This piece collects filtrate from three stations and is the backbone of a bench-top vacuum manifold. Measured from its middle, three valve bodies are welded on top at -155, 0 and +155 mm; each has a saddle 16 mm across with a 12 mm bore, and will be cut to suit the outside chosen here. Two end bosses, with ports of 15.25 mm core, are butt welded to its ends; each takes up 15 mm between the tube and a foot, and the feet's inner faces are 408 mm apart. Each full station weighs about 17 N. Inside there is full vacuum, water and ethanol, and sterilising reaches 180 °C. It must brush clean from end to end. We need 800 a year.

Stock 316L tube, 22 × 1.5, does the job with a saw and a drill. The length is 408 less two bosses of 15, so 378 mm.

The outside must be wider than the 16 mm saddle, or the weld would run down the tube's sides. At 22 mm the saddle's edge drops only about 3.5 mm. The 19 mm bore is wider than the end ports, so a brush that enters through a port passes freely.

Three 12 mm holes match the valve bores and go through the top wall only. They are drilled in one jig, so that the stations stand in line.

Strength is no issue. Three loads of 17 N between the feet give about 2.6 N·m at the middle, and roughly 10 MPa at the section weakened by the drain hole. The 1.5 mm wall is there for welding: it can be fused right through without a crevice inside.

The part in CadQuery (millimetres):

```python
"""Header."""

import cadquery as cq

PITCH = 155
STATIONS = (-PITCH, 0, PITCH)
TUBE_D, TUBE_L = 22, 378
TUBE_WALL, DRAIN_D = 1.5, 12

tube = (
    cq.Workplane("YZ")
    .workplane(offset=-TUBE_L / 2)
    .circle(TUBE_D / 2)
    .circle(TUBE_D / 2 - TUBE_WALL)
    .extrude(TUBE_L)
)
drains = (
    cq.Workplane("XY")
    .pushPoints([(x, 0) for x in STATIONS])
    .circle(DRAIN_D / 2)
    .extrude(TUBE_D)
)

result = tube.cut(drains)
```
